A gas panel has seven hand-set pressure regulators, each standing in front of its own sheet-metal backplate. This part joins the two.

- The regulator's back is flat and stands 20 mm in front of the plate. It has two M5 threads, 8 mm deep, level with each other and 10 mm either side of the regulator's centre.
- The plate is flat over 74 mm of width and can take M4 threaded inserts anywhere on it.
- Seen from the front, the regulator's bonnet covers a 61 mm circle. Pipe fittings leave it straight up and down; as far as 37 mm from its centre they are at most 22 mm in diameter.
- The regulator is fixed to this part first. The two then go onto the plate from the front, and must come off the same way.
- Load: 1.5 N m from the knob, about an axis square to the plate, and a regulator of about 1.4 kg.
- Clean room, wiped with alcohol.
- 420 a year.

A hat section folded from 1.5 mm stainless 304 fills the 20 mm between plate and regulator with one laser-cut blank and four bends.

The crown is 50 mm square and has two 5.5 mm holes, 20 mm apart. The M5 screws go in from behind, where 18.5 mm is free for their heads. The knob's 1.5 N m puts 1.5 / 0.02 = 75 N across each.

The feet point up and down. Over both feet the bracket measures 78 mm, so turned sideways it would overhang the plate's 74 mm flat.

Four 4.5 mm holes in the feet stand 34 mm apart across and 66 mm apart in height. That puts each √(17² + 33²) = 37.1 mm from the centre, so an 8 mm screw head clears the bonnet by 2.6 mm and the pipe fitting by 2 mm. All four screws can therefore be driven from the front with the regulator in place.

The part in CadQuery (millimetres):

```python
"""Regulator bracket.

The origin is the regulator's centre, 15 mm in front of its flat back. Y points up, Z away from the plate.
"""

import cadquery as cq

TUBE_OUT = 91  # regulator's centre from the wall; a 41 mm rail and the plate, 15 mm high, lie between
CLEAR = {4: 4.5, 5: 5.5}
RAIL = dict(size=41)
SHEET = 1.5  # thickness; also the inside bend radius
PLATE = dict(high=15)
STAND_OFF = TUBE_OUT - RAIL["size"] - PLATE["high"]
BODY_BACK = 15
BODY_SCREWS = 20
FOOT, FOOT_HOLE = 14, 8  # of a hat bracket, from its crown
REGULATOR_BRACKET = dict(crown=50, w=50, holes=((-17, 1), (17, 1), (-17, -1), (17, -1)))


def bracket_holes(bracket):
    return [(x, side * (bracket["crown"] / 2 + FOOT_HOLE)) for x, side in bracket["holes"]]


size = REGULATOR_BRACKET

leg, toe = size["crown"] / 2, size["crown"] / 2 + FOOT  # outer faces of the legs, ends of the feet
crown, foot = -BODY_BACK, -STAND_OFF  # top of the crown, underside of the feet

# hat section with sharp corners
bracket = (
    cq.Workplane("YZ")
    .polyline([
        (-toe, foot),
        (-leg + SHEET, foot),
        (-leg + SHEET, crown - SHEET),
        (leg - SHEET, crown - SHEET),
        (leg - SHEET, foot),
        (toe, foot),
        (toe, foot + SHEET),
        (leg, foot + SHEET),
        (leg, crown),
        (-leg, crown),
        (-leg, foot + SHEET),
        (-toe, foot + SHEET),
    ])
    .close()
    .extrude(size["w"] / 2, both=True)
)

# inside, then outside of the bends
bracket = (
    bracket.edges("|X")
    .edges(cq.selectors.BoxSelector(
        (-size["w"], -leg - 1, foot + SHEET / 2), (size["w"], leg + 1, crown - SHEET / 2)
    ))
    .fillet(SHEET)
)
bracket = (
    bracket.edges("|X")
    .edges(cq.selectors.BoxSelector(
        (-size["w"], -leg - 1, foot - 1), (size["w"], leg + 1, crown + 1)
    ))
    .edges(">Z or <Z")
    .fillet(2 * SHEET)
)

# screw holes in the feet and the crown
result = (
    bracket.copyWorkplane(cq.Workplane("XY"))
    .pushPoints(bracket_holes(size))
    .hole(CLEAR[4])
    .rarray(BODY_SCREWS, 1, 2, 1)
    .hole(CLEAR[5])
)
```
